Two of these pins, one on each plate of a bottle gripper's jaw, take the push of the closing spring, so 800 are needed a year. The plates are 5 mm thick with a 6 mm hole each, and their inner faces are 23 mm apart. Between them lies an acetal spring cup with an 8.2 mm slot on each side; the web left between the slots begins 7.25 mm from each plate. The cup bears on the pins with up to 67 N each, and the pin turns about 18° in its slot at every stroke, in rinse water and without grease. The outer faces of the plates should stay free.

The slot decides the working diameter: 8 mm, with 0.2 mm of play so that the acetal can swell. The pin is 7 mm long and stops 0.25 mm short of the web. That uses nearly all of the slot's depth and keeps pressure on the plastic low, about 67 / (8 × 6) = 1.4 MPa.

The seat is 6.03 mm, a 0.03 mm press fit in the plate. It is 3.3 mm long in 5 mm of plate, so nothing reaches the outer face. The step from 8 to 6 mm rests on the plate's inner face and sets the depth.

Bending at the seat is 67 N × 4 mm / 21.5 mm³ = 12 MPa, so a press fit from one side is enough.

The pin is turned from 316 in one chucking, and chamfered 0.3 mm at both ends.

The part in CadQuery (millimetres):

```python
"""Cup pin."""

import cadquery as cq

PRESS = 0.03
LEAD = 0.3  # lead-in chamfers
CUP_PIN_D, CUP_PIN_L, CUP_PIN_SEAT_D, CUP_PIN_SEAT_L = 8, 7, 6, 3.3

seat = CUP_PIN_SEAT_D + PRESS
result = (
    cq.Workplane("XY")
    .workplane(offset=-CUP_PIN_L)
    .circle(CUP_PIN_D / 2)
    .extrude(CUP_PIN_L)
    .faces("<Z")
    .chamfer(LEAD)
    .union(cq.Workplane("XY").circle(seat / 2).extrude(CUP_PIN_SEAT_L).faces(">Z").chamfer(LEAD))
)
```
